To close the front of a hydraulic motor's bearing housing, 3,000 rings a year are needed that also centre the motor in the driven machine's 125 mm pilot hole and clamp the bearings' outer rings. Behind the mounting face, the housing has a 95 mm bore, six M6 threads on a 110 mm circle and, 16.5 mm deep, the outer rings' end face, 91 to 95 mm across, while a 70 mm shaft collar turns from 4 to 11 mm and, right behind it, the front bearing's inner ring, 79 mm across; the shaft's 45 mm sealing track runs from 12.3 mm ahead of the face to 1.5 mm behind it, for a 45 x 62 x 7 mm pressure seal and a 45 x 52 x 4 mm dust ring, and the driven hub begins 17.5 mm ahead. The ring works outdoors at -20 to 80 °C, holds oil at up to 60 bar, and takes 20 kN sideways if the mounting bolts slip.

Pilot, spigot and seal seats must share one axis, so the cover is turned from C45 bar with all of them cut in one chucking. The spigot reaches the bearing rings while 0.6 mm is still open behind the flange, so the screws clamp the rings. Oil at 60 bar pushes the cover and, through the bearings, the shaft forward with 6 x π/4 x 95² = 43 kN, or 7.1 kN a screw.

An O-ring groove 1.9 mm deep runs round the spigot. Inside, a 76 mm room clears the collar by 3 mm, and a cone then widens it to 91 mm at the nose. A straight 91 mm bore would leave 0.1 mm of steel under the groove.

The pressure seal rests against a 2 mm steel land, with the dust ring in its own groove ahead. The land overhangs by 3.25 mm and bears about (6 x 3.25² / 2) / (2² / 6) = 48 MPa. Counterbores sink the screw heads, and the front face stops 5.5 mm short of the hub.

The model, in FreeCAD:

```python
"""Front cover."""

import math
import FreeCAD as App
import Part
from FreeCAD import Vector

FIT = 0.04  # comes off the spigot's diameter
EDGE = 0.5
COVER_GAP = 0.6  # stays open behind the cover, so that its screws clamp the bearing cups
GROOVE_W = 3.4
GROOVE_H = 1.9
PILOT_D = 125
CASE_D = 91
COVER_T, COVER_LIP, COVER_BORE, COVER_FLOOR, COVER_ROOM = 12, 1.5, 45.5, 3, 76
PILOT_L = 8  # a lead-in cone stands ahead of the pilot
SCREW_CIRCLE = 110
SCREW_HOLE = 6.6
SCREW_SINK = 13
SCREW_SINK_L = 6.5
SEAL_D = 62
WIPER_D = 52
WIPER_W = 4
SEAL_BACK = 2
WIPER_Z = COVER_LIP - COVER_T
SEAL_Z = WIPER_Z + WIPER_W + SEAL_BACK
COVER_RING_Z, COVER_CONE = 4.5, (7, 12)  # a cone leads from the room round the collar to the nose on the cups
BEARING_D = 95
BEARING_T = 23
CUP_W = 17.5
CONE_Z = 11
SPACER_Z = CONE_Z + BEARING_T
CUPS_FROM = SPACER_Z - CUP_W


def polar(r, degrees):
    return r * math.cos(math.radians(degrees)), r * math.sin(math.radians(degrees))


def circle_of(r, count, start=0):
    return [polar(r, start + 360 * k / count) for k in range(count)]


COVER_SCREWS = circle_of(SCREW_CIRCLE / 2, 6, 30)


def turned(*points):
    """Revolves a half section of (radius, z) points."""
    corners = [Vector(r, 0, z) for r, z in points]
    half = Part.Face(Part.makePolygon(corners + corners[:1]))
    return half.revolve(Vector(0, 0, 0), Vector(0, 0, 1), 360)


def ring(bore, d, z0, z1):
    return turned((bore / 2, z0), (d / 2, z0), (d / 2, z1), (bore / 2, z1))


COVER_INSIDE = [(CASE_D / 2, CUPS_FROM), (CASE_D / 2, COVER_CONE[1]), (COVER_ROOM / 2, COVER_CONE[0]), (COVER_ROOM / 2, COVER_FLOOR),
                (SEAL_D / 2 + 0.4, COVER_FLOOR), (SEAL_D / 2, COVER_FLOOR - 1), (SEAL_D / 2, SEAL_Z), (COVER_BORE / 2, SEAL_Z), (COVER_BORE / 2, -COVER_T)]

spigot, pilot = BEARING_D - FIT, PILOT_D / 2
cover = turned(*COVER_INSIDE, (pilot - EDGE, -COVER_T), (pilot, -PILOT_L),
               (pilot, -COVER_GAP - EDGE), (pilot - EDGE, -COVER_GAP), (spigot / 2, -COVER_GAP),
               (spigot / 2, CUPS_FROM - EDGE), (spigot / 2 - EDGE, CUPS_FROM))
cover = cover.cut(Part.makeCylinder(WIPER_D / 2, WIPER_W, Vector(0, 0, WIPER_Z)))
cover = cover.cut(ring(BEARING_D - 2 * GROOVE_H, BEARING_D, COVER_RING_Z - GROOVE_W / 2, COVER_RING_Z + GROOVE_W / 2))
for x, y in COVER_SCREWS:
    front = Vector(x, y, -COVER_T)
    cover = cover.cut(Part.makeCylinder(SCREW_HOLE / 2, COVER_T, front))
    cover = cover.cut(Part.makeCylinder(SCREW_SINK / 2, SCREW_SINK_L, front))

result = cover
Part.show(result)
```
